A service door closes the left side of a cabinet full of electrics, and 100 are needed a year. Measured from the cabinet's rear face, outward from its side plane, and up from the opening's lower edge, the two hinges turn on an axis 567 mm forward in the side plane, centred 125 and 555 mm up, with flaps to be welded inside the door; a quarter-turn latch in a 58 mm round grip, 48 mm forward and 350 mm up, closes 76.6 mm behind the door's outer face on the back of a post, 31.5 mm inside the side plane; the post's rear face lies 1.5 mm forward. The opening is 653 mm high, a fixed panel in the side plane covers its top from 626 mm, a fixed wheel guard fills the lower rear corner up to 210 mm high and 96 mm forward with its top edge 45 mm outside the side plane, and the door opens past 90°.

Hinge and latch ask for two different planes. The hinges need the skin in the side plane, while the latch's reach puts it 76.6 - 31.5 = 45 mm further out, level with the guard. So the door has a flat strip 144 mm wide at the hinges, then a slanting facet, then the main face 45 mm out. The two folds also stiffen the sheet from top to bottom.

A folded lip closes the top and ends 1 mm outside the fixed panel. A flange at the rear covers the post's rear face, so there is no open slot toward the electrics on that side. Flush with the cabinet's rear face, its 1.5 mm would just fill the 1.5 mm behind the post, and paint and bending errors would make it bind. So the main face runs 1 mm further back, and the flange with it, which leaves 1 mm of play. The lower rear corner is cut away with 2 mm to the guard.

The lower edge needs a lip too. Without one, a slot 43.5 mm wide and 255 mm long would be open between the main face and the side plane, and a hand would reach up through it to the electrics. So a lip 44 mm wide is folded inward from the main face and mitred along the slanting facet. It ends 1 mm outside the side plane and adds about 0.14 kg.

It is one blank of 1.5 mm DC01, laser-cut with the grip's 58.3 mm hole and bent five times. It weighs about 4.8 kg, so with the hinges 430 mm apart each takes only some 35 N sideways.

The model, in FreeCAD:

```python
"""Left door. x runs forward from the cabinet's rear face; y runs to the left from the cabinet's middle, with the side plane at 300;
z runs up from the floor, with the opening's lower edge at 205."""

import math
import FreeCAD as App
import Part
from FreeCAD import Vector

HALF = 300
SKIN = 1.5
WAIST_Z = 858
SILL_Z = 205
DOOR_Y, DOOR_CREASE_X, DOOR_FLAT_X, DOOR_END_X, DOOR_TOP_Z = 345, 353, 420, 570, 849
GRIP_X, GRIP_Z, GRIP_HOLE = 48, 555, 58
HINGE_GAP = 6
GUARD_REAR_Z = 415
GUARD_REAR_X = 96
BAR = 30
BAR_Y = HALF - SKIN - BAR / 2
INNER_Y = BAR_Y - BAR / 2


def folded(inside, *facets, t=SKIN, gap=0.1):
    """Sheet metal from the flat facets of its outer skin. Each facet is (corners, the facet it is bent from); `inside`
    lies behind the first. Bends have an inner radius of t, and facets that only meet are set back to an open corner."""
    corners = [[Vector(*p) for p in points] for points, _ in facets]
    middles = [sum(points, Vector()) * (1 / len(points)) for points in corners]
    rims = [list(zip(points, points[1:] + points[:1])) for points in corners]
    senses = [sum((a.cross(b) for a, b in rim), Vector()).normalize() for rim in rims]
    inward = lambda k, a, b: senses[k].cross(b - a).normalize()
    lies_on = lambda p, a, b: abs((p - a).Length + (b - p).Length - (b - a).Length) < 1e-3
    meeting = lambda k, j: [(m, n) for m, (a, b) in enumerate(rims[k]) for n, (c, d) in enumerate(rims[j])
                            if (b - a).normalize().cross((d - c).normalize()).Length < 1e-3
                            and (lies_on((a + b) * 0.5, c, d) or lies_on((c + d) * 0.5, a, b))]
    normals = [senses[0] * (1 if senses[0].dot(middles[0] - Vector(*inside)) > 0 else -1)]
    setbacks, bends = [[0] * len(rim) for rim in rims], []
    for k, (_, parent) in enumerate(facets[1:], 1):
        (m, n), = meeting(k, parent)
        onward, out = inward(k, *rims[k][m]), inward(parent, *rims[parent][n]) * -1
        normals.append(out.cross(normals[parent]).cross(onward).normalize())
        angle, convex = out.getAngle(onward), onward.dot(normals[parent]) < 0
        setbacks[k][m] = setbacks[parent][n] = (2 * t if convex else t) * math.tan(angle / 2)
        bends.append((k, m, parent, n, angle, convex, out))
    for k in range(len(facets)):
        for j in range(k):
            if facets[k][1] != j:
                for m, n in meeting(k, j):
                    setbacks[k][m] = setbacks[j][n] = gap + t * math.tan(normals[k].getAngle(normals[j]) / 2)
    trimmed = []
    for k, rim in enumerate(rims):
        points = []
        for m, (a, b) in enumerate(rim):
            u, v = inward(k, *rim[m - 1]), inward(k, a, b)
            p, q, c = setbacks[k][m - 1], setbacks[k][m], u.dot(v)
            points.append(a + u * ((p - c * q) / (1 - c * c)) + v * ((q - c * p) / (1 - c * c)))
        trimmed.append(points + points[:1])
    solids = [Part.Face(Part.makePolygon(points)).extrude(normal * -t) for points, normal in zip(trimmed, normals)]
    for k, m, parent, n, angle, convex, out in bends:
        start, way, up = trimmed[parent][n], (trimmed[parent][n + 1] - trimmed[parent][n]).normalize(), normals[parent]
        spans = [sorted((p - start).dot(way) for p in edge) for edge in (trimmed[parent][n:n + 2], trimmed[k][m:m + 2])]
        a, b = start + way * max(spans[0][0], spans[1][0]), start + way * min(spans[0][1], spans[1][1])
        centre = a + up * (-2 * t if convex else t)
        axis = up.cross(out) if convex else out.cross(up)
        profile = Part.Face(Part.makePolygon([a, b, b - up * t, a - up * t, a]))
        solids.append(profile.revolve(centre, axis, math.degrees(angle)))
    return solids[0].fuse(solids[1:], 1e-4).removeSplitter()


s = 1

out, flat, lip, top, notch_x, notch_z = s * DOOR_Y, s * HALF, s * (HALF + 1), WAIST_Z - 1, GUARD_REAR_X + 2, GUARD_REAR_Z + 2
share, edge = 1 - 1 / (DOOR_Y - HALF), DOOR_END_X - HINGE_GAP
lip_x, lip_z = DOOR_CREASE_X + share * (DOOR_FLAT_X - DOOR_CREASE_X), DOOR_TOP_Z + share * (top - DOOR_TOP_Z)
rear = -1  # behind the cabinet's rear face, so that the flange has 1 mm of play behind the post
panel = folded((100, 0, 500),
               ([(rear, out, notch_z), (notch_x, out, notch_z), (notch_x, out, SILL_Z), (DOOR_CREASE_X, out, SILL_Z), (DOOR_CREASE_X, out, DOOR_TOP_Z), (rear, out, DOOR_TOP_Z)], None),
               ([(DOOR_CREASE_X, out, SILL_Z), (DOOR_FLAT_X, flat, SILL_Z), (DOOR_FLAT_X, flat, top), (DOOR_CREASE_X, out, DOOR_TOP_Z)], 0),
               ([(DOOR_FLAT_X, flat, SILL_Z), (edge, flat, SILL_Z), (edge, flat, top), (DOOR_FLAT_X, flat, top)], 1),
               ([(rear, out, DOOR_TOP_Z), (DOOR_CREASE_X, out, DOOR_TOP_Z), (lip_x, lip, lip_z), (rear, lip, lip_z)], 0),
               ([(rear, out, notch_z), (rear, s * INNER_Y, notch_z), (rear, s * INNER_Y, DOOR_TOP_Z - 3), (rear, out, DOOR_TOP_Z - 3)], 0),
               ([(notch_x, out, SILL_Z), (DOOR_CREASE_X, out, SILL_Z), (lip_x, lip, SILL_Z), (notch_x, lip, SILL_Z)], 0))  # the lower lip keeps hands out
panel = panel.cut(Part.makeCylinder((GRIP_HOLE + 0.3) / 2, SKIN, Vector(GRIP_X, out, GRIP_Z), Vector(0, -s, 0)))

result = panel.removeSplitter()
Part.show(result)
```
